Dust seal between the camera plate of a duct crawler and its body. Both faces are flat; dimensions are centred on the plate.
- Plate: 81 × 40, corner radius 3. Its back has a pocket 33.6 square in the middle for the camera, and at each side an M2 lamp screw hole, 29.6 from the middle and 7.2 above it, which the seal must cover.
- Opening in the body behind it: 50 × 33.2, corner radius 4.5. It must stay clear for the camera and leads.
- Four M3 screws on 62 × 34. Round each, the plate has a solid pad, 5.6 dia and 0.8 high, that touches the body and sets the gap. The lower two screw holes open into the body's inside.
- Keep out lint and damp, and survive repeated opening by dealers.
- 100 a year.

The pads fix the closed gap at 0.8 mm, so a 1 mm sheet is squeezed by 20 percent at most, however hard the screws are tightened. Silicone recovers when the plate is taken off.

The screws must also be able to close that gap. Solid rubber can only give way sideways, and a gasket as wide as the plate, with sides of 15.5 mm, is too wide for that: at 50 Shore it needs about 15 kN for 20 percent, and four M3 screws at 1 N m give under 7, so the plate would stop short of its pads. I therefore make the gasket 64 mm wide, not 81, from sheet of 50 Shore and no harder. That leaves 7 mm at the sides, still covers the lamp screw holes, with 1.4 mm beyond them, and brings the whole force down to 3 or 4 kN.

The outline follows the plate along the top and bottom, and the window follows the body's opening. That leaves rubber 3.4 mm wide there, against the 7 at the sides. Beside the camera's pocket the plate bears on 3.2 of the 3.4.

Closed holes round the pads would leave at most 0.2 mm of rubber towards the plate's long edges, which would tear. I open them into notches instead, cut to a width of 6.2 mm, which take off the gasket's corners. They clear the pads by 0.3, and the unbroken seal runs inside them. The screws thus lie outside the seal, so the lower two need sealant on their threads, fresh each time the plate goes back, or damp gets in along them.

It is laser cut from sheet, so 100 a year need no die.

The model, in FreeCAD:

```python
"""Front gasket."""

import FreeCAD as App
import Part
from FreeCAD import Vector

WINDOW_W, WINDOW_H, WINDOW_R = 50, 33.2, 4.5  # behind the front plate
GASKET_W = 64  # short of the plate's ends, so that the screws can squeeze it
FRONT_H = 40
FRONT_R = 3
GASKET_T = 1  # silicone sheet, 50 Shore
GASKET_NOTCH = 6.2
FRONT_SCREWS = (62, 34)


def corners(width, height):
    return [(x * width / 2, y * height / 2) for x, y in ((1, 1), (-1, 1), (-1, -1), (1, -1))]


def rounded_plate(width, height, radius):
    box = Part.makeBox(width, height, GASKET_T, Vector(-width / 2, -height / 2, 0))
    upright = [e for e in box.Edges if e.BoundBox.ZLength > GASKET_T / 2]
    return box.makeFillet(radius, upright)


def upright_slot(x, y, centers, width):
    r = width / 2
    low, high = y - centers / 2, y + centers / 2
    a, b = Vector(x + r, low, 0), Vector(x + r, high, 0)
    c, d = Vector(x - r, high, 0), Vector(x - r, low, 0)
    outline = Part.Wire([
        Part.LineSegment(a, b).toShape(),
        Part.Arc(b, Vector(x, high + r, 0), c).toShape(),
        Part.LineSegment(c, d).toShape(),
        Part.Arc(d, Vector(x, low - r, 0), a).toShape(),
    ])
    return Part.Face(outline).extrude(Vector(0, 0, GASKET_T))


gasket = rounded_plate(GASKET_W, FRONT_H, FRONT_R)
gasket = gasket.cut(rounded_plate(WINDOW_W, WINDOW_H, WINDOW_R))
for x, y in corners(FRONT_SCREWS[0], FRONT_H):
    gasket = gasket.cut(upright_slot(x, y, FRONT_H - FRONT_SCREWS[1], GASKET_NOTCH))

result = gasket.removeSplitter()
Part.show(result)
```
